Design the shaft between the second and third belt stages of a robot's shoulder. From one end it carries a belt pinion 42 mm long, then two 6002 ball bearings (15 mm bore, 9 mm wide) with an 18 mm spacer between them, then a belt wheel clamped over 36.5 mm. All have 15 mm bores, and both pulleys have keyways of width P9 for 5 mm keys to DIN 6885, ground to h6 in width. The stack must be clamped tight from end to end, and the wheel must come off without disturbing the rest. Peak torque is 16.8 N m, reversing, with no play allowed. The pinion's belt then pulls 812 N, 17.5 mm from the stack's start; the wheel's belt pulls 550 N, 106.5 mm from it. Speed stays below 250 rpm. The place is dry and covered, and 50 are needed a year.

The pinion hangs outside the bearings, so bending comes first. From belt to bearing centre is 29 mm: 812 N x 29 mm = 23.5 N m, or 71 MPa in a 15 mm shaft, before the belt's own tension. It reverses as the shaft turns, so I use 42CrMo4, turned and then ground where the bearings sit.

One diameter runs the whole length. A head, 19 mm across and 2 mm thick, holds the stack at one end; an M5 thread in the other takes a screw and washer. The shaft is 114 mm long under the head, 0.5 mm less than the stack, so the screw clamps the pieces and not the shaft.

Each pulley has its own keyseat, 32 mm long and 3 mm deep. A key's 27 mm of straight flank bears with 2,240 N / (27 x 2 mm) = 41 MPa, which suits aluminium hubs. The seats are 0.03 mm narrower than the keys, so nothing rattles when the torque reverses.

The part in CadQuery (millimetres):

```python
"""Shoulder countershaft. The stack starts under the head, at z = 0, and runs toward negative z."""

import cadquery as cq

PITCH = {3: 0.5, 4: 0.7, 5: 0.8, 6: 1, 8: 1.25}
LEAD_IN = 0.5
KEYSEATS = {12: (4, 2.5, 1.8), 14: (5, 3, 2.3), 15: (5, 3, 2.3), 30: (6, 3.5, 2.8)}  # DIN 6885, by the shaft: width, depth in the shaft, in the hub
KEY_TIGHT = 0.03  # keyseats and keyways are so much narrower than their keys, as P9 on h6: no hub has backlash
HUBS = {12: (22, 18), 15: (26, 19)}
COUNTER_HEAD_T = 2
COUNTERSHAFTS = {  # diameter, length, and for each key its start from the head and its length
    "First countershaft": (12, 64.9, [(19, 45)]),
    "Waist first countershaft": (12, 54.5, [(0.3, 16), (36.5, 16)]),
    "Waist countershaft": (15, 83, [(3, 20), (62, 20)]),
    "Shoulder countershaft": (15, 114, [(2, 32), (80.5, 32)]),
    "Elbow countershaft": (15, 72.5, [(15.5, 56)]),
}


def tap(body, z, d, depth):
    """A blind thread up from z, with the tap drill three pitches deeper."""
    end = cq.Workplane("XY", origin=(0, 0, z))
    thread = end.circle(d / 2).extrude(depth)
    tap_drill = end.circle(round(d - PITCH[d], 1) / 2).extrude(depth + 3 * PITCH[d])
    return body.cut(thread.union(tap_drill))


def cut_keyseat(body, d, z, length):
    width, depth, _ = KEYSEATS[d]
    floor = cq.Plane(origin=(d / 2 - depth, 0, z), xDir=(0, 0, 1), normal=(1, 0, 0))
    return body.cut(cq.Workplane(floor).slot2D(length, width - KEY_TIGHT).extrude(d / 2))


name = "Shoulder countershaft"

d, length, keys = COUNTERSHAFTS[name]
head = HUBS[d][1]
shaft = (
    cq.Workplane("XY")
    .circle(d / 2)
    .extrude(-length)
    .faces("<Z")
    .chamfer(LEAD_IN)
    .union(cq.Workplane("XY").circle(head / 2).extrude(COUNTER_HEAD_T).faces(">Z").chamfer(LEAD_IN))
)
for start, key_length in keys:
    shaft = cut_keyseat(shaft, d, -start - key_length / 2, key_length)
shaft = tap(shaft, -length, 5, 12)

result = shaft
```
